Datum: upper seam, z up, x toward the cable, all axes on y = 0; mm. Central block of a 23×12 mini servo, corners 1: carries the works, cools the motor.

Cover above and tray below (from z -11) have 21.6×10.4 rooms, corners 3.5; cable beyond x 8.5. Four M1.2 screws pass at ±10.5, ±5.

Motor: x -5.7, 10×12, face -4, boss 4×0.5, pinion 2.3 up to -2, two M1.2 screws at radius 3.5, ±105°.

Pins, tops at 7.5: 1.4×10.8 at x -0.7, carrying 190 N; 1×8.6 at x -6.2. On the first, an 8.4 wheel, underside -2.8, hub resting at -0.7 inside a 4 mm cup. On the second, an 8.8 wheel, underside 0.6, hub at 0.4.

Output, x 5.6: bearing 6×2, top -3; wheel underside 1.75; lug at radius 3.55, 1.2 wide, ±10°, down to 0.4, stopping at ±90°, 183 N.

Potentiometer: 9×8×3.5, corners 2.6, centre x 5.1, face -5.7, boss 5×0.5 at x 5.6.

10,000 yearly.

Motor heat and 190 N on a 1.4 mm pin call for metal. I mill 6061-T6 from above and below, so every pocket opens one way or the other.

From below come a 10.04 mm motor bore, which leaves 0.98 mm of side wall, and a 9.2×8.2 mm nest that takes the potentiometer one way round.

From above, an 8.8 mm well takes the low wheel. Its floor is only 1 mm thick over the motor's face, so a 3.6 mm pedestal rises inside the gear's cup to z -0.7. That gives the pin a seat 2.6 mm deep.

The deck doubles as the cover's spigot, 0.02 mm clear a side. It stands 1.5 mm high under the output wheel and steps down to 0.4 mm under the other. An arc slot 1.5 mm wide stops the lug. A 6.1 mm passage guides the bearing down to its press seat.

The lower lip stops at x -3; beside the motor's axis it would be 0.16 mm thin.

CAD program (CadQuery, mm):

```python
"""Middle case."""

import math
import cadquery as cq

CASE_L, CASE_W, CASE_R = 23, 12, 1
MIDDLE_H = 11
SPIGOT_LEAD = 0.3
ROOM_L, ROOM_W, ROOM_R = 21.6, 10.4, 3.5         # hollow of cover and bottom
SPIGOT_PLAY = 0.02                               # a side
SCREW_X, SCREW_Y = 21, 10
SCREW_HOLE_D = 1.3
MESH_1 = (0.2, 9, 41, 0.5)                       # motor pinion to wheel 1
MESH_3 = (0.25, 9, 35, 0.5)                      # pinion 2 to wheel 3
MESH_4 = (0.3, 10, 32, 0.5)                      # pinion 3 to the output gear
PRESS = 0.012                                    # interference of gear pins and lower bearing


def centre_distance(mesh):
    module, pinion, wheel, _ = mesh
    return module * (pinion + wheel) / 2


OUTPUT_X = 5.6
MIDDLE_X = OUTPUT_X - centre_distance(MESH_4)
OUTER_X = MIDDLE_X - centre_distance(MESH_3)
MOTOR_X = MIDDLE_X - centre_distance(MESH_1)
DECK, BRIDGE, WELL_FLOOR = 1.5, 0.4, -3          # under the output wheel, wheel 2 and wheel 1
WELL_D = 8.8
PEDESTAL_D, PEDESTAL_TOP = 3.6, -0.7             # rises into the first gear: the middle pin has a deep seat and a short span
MOTOR_SEAT, POT_SEAT = -4, -5.7
BOSS_ROOM_D, BOSS_ROOM_TOP = 4.2, -3.4           # for the motor's bearing boss
PINION_ROOM_D, PINION_ROOM_TOP = 3, -1.8
PASSAGE_D = 6.1                                  # guides the lower bearing down to its seat
POT_ROOM_L, POT_ROOM_W, POT_ROOM_R = 10.4, 8.8, 3
POT_ROOM_X = (ROOM_L - POT_ROOM_L) / 2
NEST_DEPTH, NEST_PLAY = 2, 0.1                   # the nest takes the potentiometer one way round, within 3 degrees; play a side
LIP_H, LIP_FROM, LIP_TO = 0.8, -3, 8.5           # locates the bottom case
PILOT_PLAY = 0.04                                # of the motor's can and the potentiometer's boss, on the diameter
MIDDLE_PIN_D, MIDDLE_PIN_L = 1.4, 10.8
OUTER_PIN_D, OUTER_PIN_L = 1, 8.6
PIN_TOP = 7.5
PIN_SEATS = [(MIDDLE_X, PEDESTAL_TOP, MIDDLE_PIN_D, MIDDLE_PIN_L), (OUTER_X, BRIDGE, OUTER_PIN_D, OUTER_PIN_L)]   # x, mouth, pin
BORE_LEAD = 0.1                                  # chamfer at the end of a bore that meets the pin first
LOWER_BEARING = (3, 6, 2)                        # MR63
LOWER_BEARING_Z, LOWER_SEAT_D = WELL_FLOOR - LOWER_BEARING[2], LOWER_BEARING[1] - PRESS
STOP_R = 3.55
LUG_W = 1.2
LUG_ANGLE = 10
STOP_SLOT_W, STOP_SLOT_DEPTH = 1.5, 1.4
TRAVEL = 90                                      # each way, to the stops
STOP_SLOT_ANGLE = TRAVEL + LUG_ANGLE - math.degrees((STOP_SLOT_W - LUG_W) / 2 / STOP_R)
MOTOR_D = 10
MOTOR_SCREW_R, MOTOR_SCREW_ANGLE = 3.5, 105      # two M1.2 holes in its face, each way from +X: it fits one way round only
MOTOR_SCREW_Z = -2.2
COUNTERBORE_D = 2.1
POT_L = 9
POT_W = 8
POT_R = 2.6
POT_BOSS_D = 5
POT_X = (POT_W - POT_L) / 2                      # middle of its body, which is longer on the side of the lugs
NEST = (POT_L + 2 * NEST_PLAY, POT_W + 2 * NEST_PLAY, POT_R + NEST_PLAY)


def level(z, x=0):
    return cq.Workplane("XY", origin=(x, 0, z))


def polar(radius, angle):
    return radius * math.cos(angle), radius * math.sin(angle)


def motor_screws(x=MOTOR_X):
    """Their places, for a motor whose axis is at x."""
    along, across = polar(MOTOR_SCREW_R, math.radians(MOTOR_SCREW_ANGLE))
    return [(x + along, side * across) for side in (1, -1)]


def rounded_block(plane, length, width, radius, height):
    """A block with rounded upright edges, centred on the plane's origin."""
    return plane.rect(length, width).extrude(height).edges("|Z").fillet(radius)


def cylinder(x, z, diameter, height):
    return level(z, x).circle(diameter / 2).extrude(height)


spigot = (ROOM_L - 2 * SPIGOT_PLAY, ROOM_W - 2 * SPIGOT_PLAY, ROOM_R - SPIGOT_PLAY)
case = rounded_block(level(0), CASE_L, CASE_W, CASE_R, -MIDDLE_H)

# The deck is the spigot for the cover; it steps down under wheel 2
deck = rounded_block(level(0), *spigot, DECK).faces(">Z").edges().chamfer(SPIGOT_LEAD)
deck = deck.cut(level(BRIDGE, MIDDLE_X - CASE_L / 2).rect(CASE_L, CASE_W).extrude(DECK))
case = case.union(deck)

# Lip for the bottom case
lip = rounded_block(level(-MIDDLE_H), *spigot, -LIP_H).faces("<Z").edges().chamfer(SPIGOT_LEAD)
for x in (LIP_FROM - CASE_L / 2, LIP_TO + CASE_L / 2):
    lip = lip.cut(level(-MIDDLE_H, x).rect(CASE_L, CASE_W).extrude(-LIP_H))
case = case.union(lip)

# From below: motor bore, and the potentiometer's room and nest
for diameter, top in ((MOTOR_D + PILOT_PLAY, MOTOR_SEAT), (BOSS_ROOM_D, BOSS_ROOM_TOP), (PINION_ROOM_D, PINION_ROOM_TOP)):
    case = case.cut(cylinder(MOTOR_X, top, diameter, -(MIDDLE_H + LIP_H)))
case = case.cut(
    rounded_block(level(POT_SEAT - NEST_DEPTH, POT_ROOM_X), POT_ROOM_L, POT_ROOM_W, POT_ROOM_R, -MIDDLE_H)
)
case = case.cut(rounded_block(level(POT_SEAT, OUTPUT_X + POT_X), *NEST, -NEST_DEPTH))

# From above: well of wheel 1 with its pedestal, bearing seat, stop slot, pin seats and the motor's screws
case = (
    case.cut(cylinder(MIDDLE_X, WELL_FLOOR, WELL_D, MIDDLE_H))
    .union(cylinder(MIDDLE_X, WELL_FLOOR, PEDESTAL_D, PEDESTAL_TOP - WELL_FLOOR))
    .cut(cylinder(OUTPUT_X, WELL_FLOOR, PASSAGE_D, MIDDLE_H))
    .cut(cylinder(OUTPUT_X, LOWER_BEARING_Z, LOWER_SEAT_D, MIDDLE_H))
    .cut(cylinder(OUTPUT_X, LOWER_BEARING_Z, POT_BOSS_D + PILOT_PLAY, -MIDDLE_H / 2))
)

slot_end = math.radians(STOP_SLOT_ANGLE)
slot_inner, slot_outer = STOP_R - STOP_SLOT_W / 2, STOP_R + STOP_SLOT_W / 2
stop_slot = (
    level(DECK, OUTPUT_X)
    .moveTo(*polar(slot_outer, -slot_end))
    .threePointArc((slot_outer, 0), polar(slot_outer, slot_end))
    .tangentArcPoint(polar(slot_inner, slot_end), relative=False)
    .threePointArc((slot_inner, 0), polar(slot_inner, -slot_end))
    .tangentArcPoint(polar(slot_outer, -slot_end), relative=False)
    .close()
    .extrude(-STOP_SLOT_DEPTH)
)
case = case.cut(stop_slot)

for x, mouth, pin, length in PIN_SEATS:
    case = (
        case.copyWorkplane(level(mouth))
        .pushPoints([(x, 0)])
        .cskHole(pin - PRESS, pin - PRESS + 2 * BORE_LEAD, 90, depth=mouth - (PIN_TOP - length))
    )
case = (
    case.copyWorkplane(level(BRIDGE))
    .pushPoints(motor_screws())
    .cboreHole(SCREW_HOLE_D, COUNTERBORE_D, BRIDGE - MOTOR_SCREW_Z, depth=BRIDGE - MOTOR_SEAT)
)
case = case.cut(level(0).rarray(SCREW_X, SCREW_Y, 2, 2).circle(SCREW_HOLE_D / 2).extrude(-MIDDLE_H))

result = case
```
